Under a helicopter's belly two parallel rails carry the mounting plate for loads. Design the rail.

Positions are along the body from its middle, forward negative. The rail hangs from the frame by M8 screws from below at -550, -195, 205 and 550 mm. The plate is bolted up against its underside by M8 screws at -235 and 165 mm; they enter 10 mm. The plate reaches from -253 to 183 mm, and a 15 mm hole in it clears the head of the frame screw at -195 mm. Directly above the rail lies a plastic skin that the plate's screws must not touch; at the frame screws, steel bushes flush with its underside take the clamping. All six lie on one line. Landing gear leaves room from -640 to 640 mm.

In the worst case the plate pulls down with 610 N at -235 mm and 250 N at 165 mm. Water, foam and mud splash it. Two per aircraft: 60 a year.

All the holes lie on one line and the loads are modest, so a flat bar will do: 6061-T6, 25 x 12 mm, sawn to 1,140 mm, drilled, tapped and anodised against the wet.

The 12 mm thickness comes from the plate's screws. They find 10 mm of thread, and their tips stop 2 mm short of the skin above. The four frame screws pass through 9 mm holes, whose clearance takes up the welded frame's tolerance. The bar runs 20 mm past the outer ones.

The heavier pull acts 40 mm from a support in a 355 mm span. Taken as a simple beam, that gives 610 × 315 × 40 / 355 = 21.7 N m. At the tapped hole 17 mm of width remain, with a section modulus of 408 mm³, so the stress is 53 MPa against a yield of 276. A hollow section would save weight, but has no depth for the threads.

The part in FreeCAD (millimetres):

```python
"""Payload rail."""

import FreeCAD as App
import Part
from FreeCAD import Vector

BOTH = (-1, 1)
RAIL_X = (-550, -195, 205, 550)
RAIL_W, RAIL_H = 25, 12
PAYLOAD_MID_X = -35
PAYLOAD_BOLT_X = 200

length = 2 * RAIL_X[-1] + 40
rail = Part.makeBox(length, RAIL_W, RAIL_H, Vector(-length / 2, -RAIL_W / 2, 0))
holes = [Part.makeCylinder(9 / 2, RAIL_H, Vector(x, 0, 0)) for x in RAIL_X]
holes += [Part.makeCylinder(8 / 2, RAIL_H, Vector(PAYLOAD_MID_X + end * PAYLOAD_BOLT_X, 0, 0)) for end in BOTH]

result = rail.cut(holes)
Part.show(result)
```
